A depth camera in a robot's head looks out through a visor and down toward the hands. It needs a holder, which also takes the visor's only screw. Zero is on the head's mounting face, at the neck's axis; −y is forward, z up.

- Mounting face: level, with M3 threads at (±11, −4), screwed from above.
- Camera: 60 × 20 × 20 mm, 55 g. The middle of its back is at y = −79, z = 87, and it looks 20° below level. It has M3 threads at ±22 mm across its back, and its lead leaves from the middle through a plug that needs 16 mm.
- Visor: a post on it ends in an upright face at y = −32, z = 25, with an M4 thread, screwed from behind. It also carries about 800 mm² of foam, 2 mm thick, which the camera's face squeezes to 1.4 mm.
- The head turns and nods at 90°/s.
- 100 a year; the camera is calibrated after assembly, with the visor on, so its place must stay put.

Three flat faces at different angles, all the same across the width, make this a bent strip: aluminium 5052, 2 mm thick and 64 mm wide, cut by laser and bent three times.

From the foot it rises straight up, with its front at y = −32. There it meets the visor's post, and a 4.5 mm hole passes the screw. Higher up it leans forward, 60° from upright, and then bends once more to lie square behind the camera, 20° off upright.

The camera weighs only 0.5 N. The visor's foam pushes it back harder: 800 mm² of soft foam at about 5 kPa give 4 N. Even with the full lever of 98 mm down to the foot's bend, that makes only 9 MPa in the strip, so stiffness matters more than strength. The push tilts the camera by a few tenths of a degree. Calibration with the visor on takes that in, but squeezed foam slackens, mostly in its first day, and lets the camera creep back: each tenth of a degree is 1 mm at 0.6 m. So the visor must have been on for a day before the camera is calibrated, and the same holds whenever it has been off. The full 64 mm of width, a little more than the camera's length, runs from foot to top without a narrow neck.

A 16 mm hole between the two camera screws lets the plug through. All bends have an inside radius of 2 mm, equal to the thickness.

The part in build123d (millimetres):

```python
"""Camera mount. Holds the camera close behind the visor, above its post, and tilts it toward the hands.

Here z is measured from the floor: the head's mounting face lies at z = 1495 (SHELF_Z + 3).
"""

from dataclasses import dataclass
from math import radians, sin, tan
from build123d import *

CAMERA_TILT = 20
SHELF_Z = 1492
HEAD_SCREWS = (11, -4)
VISOR_POST_Z = 1520
EYE = (60, 20, 20)
EYE_FACE = (-98, 1575)
EYE_SCREW = 22
EYE_Y, EYE_LEG, EYE_LEAN = -32, 18, 60  # its mount's upright, and the arm that leans forward from it
USB_WAY = 16
METRIC = {2: (0.4, 2.4, 3.8, 1.5), 2.5: (0.45, 2.9, 4.5, 2), 3: (0.5, 3.4, 5.5, 2.5), 4: (0.7, 4.5, 7, 3), 5: (0.8, 5.5, 8.5, 4), 6: (1, 6.6, 10, 5), 8: (1.25, 9, 13, 6)}
CUT = Mode.SUBTRACT
UP = (0, 0, 1)
BACK = (0, 1, 0)
FROM_BASE = (Align.CENTER, Align.CENTER, Align.MIN)


def on_z(z, points):
    return [(x, y, z) for x, y in points]


def upward(edges):
    face = Face(Wire(edges))
    return face if face.normal_at().Z > 0 else -face


def outline(points):
    """A sketch through (u, v) corners. A third number rounds the corner, or chamfers it if negative."""
    spots, turns, edges = [Vector(p[0], p[1]) for p in points], [], []
    for k, p in enumerate(points):
        here, size = spots[k], p[2] if len(p) > 2 else 0
        back, on = (spots[k - 1] - here).normalized(), (spots[(k + 1) % len(spots)] - here).normalized()
        half = radians(back.get_angle(on)) / 2
        reach = size / tan(half) if size > 0 else -size
        crown = here + (back + on).normalized() * (size / sin(half) - size) if size > 0 else None
        turns.append((here + back * reach, crown, here + on * reach))
    for k, (first, crown, last) in enumerate(turns):
        if (first - turns[k - 1][2]).length > 1e-6:
            edges.append(Edge.make_line(turns[k - 1][2], first))
        if first != last:
            edges.append(Edge.make_line(first, last) if crown is None else Edge.make_three_point_arc(first, crown, last))
    return upward(edges)


def prism(sketch, axis, a, b):
    """A sketch in (x, y), (y, z) or (x, z), pulled from a to b along the third axis."""
    plane = {"z": Plane.XY.offset(a), "x": Plane.YZ.offset(a), "y": Plane.XZ.offset(-a)}[axis]
    return Solid.extrude(plane * (sketch if isinstance(sketch, Face) else outline(sketch)), Vector(*((b - a) * (axis == k) for k in "xyz")))


def rod(d, a, b):
    way = Vector(b) - Vector(a)
    return Solid.make_cylinder(d / 2, way.length, Plane(a, z_dir=way))


def facing(point, way):
    return Location(Plane(point, z_dir=way))


def drill(d, depth, way, points):
    with Locations(*(facing(p, way) for p in points)):
        Cylinder(d / 2, depth, align=FROM_BASE, mode=CUT)


def clear(screw, depth, way, points, sunk=0):
    """Clearance holes, with counterbores for the heads if sunk."""
    drill(METRIC[screw][1], depth, way, points)
    if sunk:
        drill(METRIC[screw][2] + 0.5, sunk, way, points)


def mirrored(points):
    return [(side * x, y) for side in (1, -1) for x, y in points]


def folded(path, thickness, radius):
    """The section of bent sheet whose one face runs through path; the metal lies to its left."""
    spots = [Vector(*p) for p in path]
    ways = [(b - a).normalized() for a, b in zip(spots, spots[1:])]
    near, far = [], []
    for k, p in enumerate(spots):
        before, after = ways[max(k - 1, 0)], ways[min(k, len(ways) - 1)]
        normal = Vector(-(before + after).Y, (before + after).X).normalized()
        q, turn = p + normal * (thickness / normal.dot(Vector(-after.Y, after.X))), before.cross(after).Z
        near.append((p.X, p.Y, (radius + thickness * (turn > 0)) * bool(turn)))
        far.append((q.X, q.Y, (radius + thickness * (turn < 0)) * bool(turn)))
    return outline(near + far[::-1])


@dataclass(frozen=True)
class Bent:
    """A strip bent across its width: its path is drawn in the plane square to the axis."""
    path: tuple
    thickness: float
    axis: str
    half: float

    def solid(self):
        return prism(folded(self.path, self.thickness, self.thickness), self.axis, -self.half, self.half)


EYE_PLACE = Pos(0, *EYE_FACE) * Rot(CAMERA_TILT, 0, 0) * Pos(0, EYE[2])  # the head camera's back
EYE_TOP, EYE_FOOT = (tuple((EYE_PLACE * Pos(0, 0, z)).position)[1:] for z in (13, -EYE_LEG))
EYE_STRIP = Bent((EYE_TOP, EYE_FOOT, (EYE_Y, EYE_FOOT[1] - (EYE_Y - EYE_FOOT[0]) / tan(radians(EYE_LEAN))), (EYE_Y, SHELF_Z + 3), (HEAD_SCREWS[1] + 9, SHELF_Z + 3)), 2, "x", 32)

with BuildPart() as mount:
    add(EYE_STRIP.solid())
    clear(3, 2, UP, on_z(SHELF_Z + 3, mirrored([HEAD_SCREWS])))
    add([EYE_PLACE * rod(d, (x, 0, 0), (x, 2, 0)) for d, x in ((METRIC[3][1], -EYE_SCREW), (USB_WAY, 0), (METRIC[3][1], EYE_SCREW))], mode=CUT)
    clear(4, 2, BACK, [(0, EYE_Y, VISOR_POST_Z)])

result = mount.part
```
